A robot's turret needs a full ±180° turn and still a hard end stop. This part stands on the fixed base; a dog on the turret pushes it aside until it lands on a pad.

Datum: the part's vertical pivot axis, 408 mm behind the turret's axis, and the boss face it slides on.

- Pivot: a bush 28 mm outside and 30 mm long on a 25 mm screw, whose head sits 30.2 mm up.
- Dog: a tab 60 mm wide, 57 to 82 mm up, ending 358 mm from the turret's axis.
- Pads: faces 76 mm either side of the centreline, 34 to 54 mm up, centred 56 mm from the pivot toward the turret.
- Below the pads, the lugs stand 87 mm from the centreline.
- A pointer sweeps past 75 mm up.
- Crash load from the dog: 55 kN.
- Dusty hall; 400 a year.

The dog works higher than the pads, so the part is a flat link with an upright post. I cast it in 42CrMo4, hardened and tempered, with 1.5° draft on the link; only the underside and pivot are machined.

The post stands 86 mm from the pivot. It meets a pad after about 42° of swing, which puts the dog's stop roughly 1.5° past the half turn on either side.

At 73 mm high, the post overlaps the dog by 16 mm and passes under the pointer. It tapers from 39 to 35.6 mm. The dog pushes 21 mm above the pad's middle, so the post sees 55 kN × 21 mm / 4,960 mm³ = 233 MPa, which tempered steel carries. Most of the force goes straight into the pad, not the pivot.

The 52 mm eye leaves about 12 mm of wall round the pressed bush. The link is about 44 mm wide and clears the lugs at full swing.

The part in FreeCAD (millimetres):

```python
"""Swing stop. The turret's dog pushes it aside as far as a padded lug, so that the first axis has its full turn."""

import math
import FreeCAD as App
import Part
from FreeCAD import Vector

STOCK = 3  # on cast faces that are machined
DRAFT = 1.5


def lean(height, taper=DRAFT):
    """What a wall loses to its draft."""
    return height * math.tan(math.radians(taper))


STOP_ARM, STOP_POST, STOP_HIGH, STOP_LINK, STOP_EYE = 86, 38, 73, 44, 52
STOP_BUSH = (25, 28, 30)
STOP_THICK = STOP_BUSH[2]


def arm_outline(z, radius):
    return Part.Wire([
        Part.LineSegment(Vector(-STOP_ARM, -radius, z), Vector(0, -radius, z)).toShape(),
        Part.Arc(Vector(0, -radius, z), Vector(radius, 0, z), Vector(0, radius, z)).toShape(),
        Part.LineSegment(Vector(0, radius, z), Vector(-STOP_ARM, radius, z)).toShape(),
        Part.Arc(Vector(-STOP_ARM, radius, z), Vector(-STOP_ARM - radius, 0, z), Vector(-STOP_ARM, -radius, z)).toShape(),
    ])


def stop_casting():
    arm_top = STOP_THICK - 1
    arm_radius = (STOP_LINK + 1) / 2
    arm = Part.makeLoft([
        arm_outline(-STOCK, arm_radius),
        arm_outline(arm_top, arm_radius - lean(arm_top + STOCK)),
    ], True, True)

    eye_height = STOP_THICK + 2 * STOCK
    eye = Part.makeCone(STOP_EYE / 2, STOP_EYE / 2 - lean(eye_height), eye_height, Vector(0, 0, -STOCK))

    post = Part.makeCone(STOP_POST / 2 + 0.5, STOP_POST / 2 - 1.2, STOP_HIGH, Vector(-STOP_ARM, 0, 0))
    post = post.makeFillet(3, [e for e in post.Edges if e.CenterOfMass.z > STOP_HIGH - 0.1])

    stop = arm.fuse(eye).removeSplitter().fuse(post).removeSplitter()

    # Rounds the corner where the post meets the arm
    foot = Vector(-STOP_ARM, 0, arm_top)
    return stop.makeFillet(2, [
        e for e in stop.Edges
        if isinstance(e.Curve, Part.Circle) and e.CenterOfMass.distanceToPoint(foot) < 0.1
    ])


above = STOCK + 1

# underside
length, width = STOP_ARM + STOP_EYE + 16, STOP_EYE + 16
underside = Part.makeBox(length, width, above, Vector(-STOP_ARM / 2 - length / 2, -width / 2, -above))

# pivot face
pivot_face = Part.makeCylinder((STOP_EYE + 10) / 2, above, Vector(0, 0, STOP_THICK))

# bush seat
radius, lead = STOP_BUSH[1] / 2, 0.5
bush_seat = Part.Face(Part.makePolygon([
    Vector(0, 0, STOP_THICK + above),
    Vector(radius + lead, 0, STOP_THICK + above),
    Vector(radius + lead, 0, STOP_THICK),
    Vector(radius, 0, STOP_THICK - lead),
    Vector(radius, 0, -1),
    Vector(0, 0, -1),
    Vector(0, 0, STOP_THICK + above),
])).revolve(Vector(0, 0, 0), Vector(0, 0, 1), 360)

result = stop_casting().cut(underside).cut(pivot_face).cut(bush_seat).removeSplitter()
Part.show(result)
```
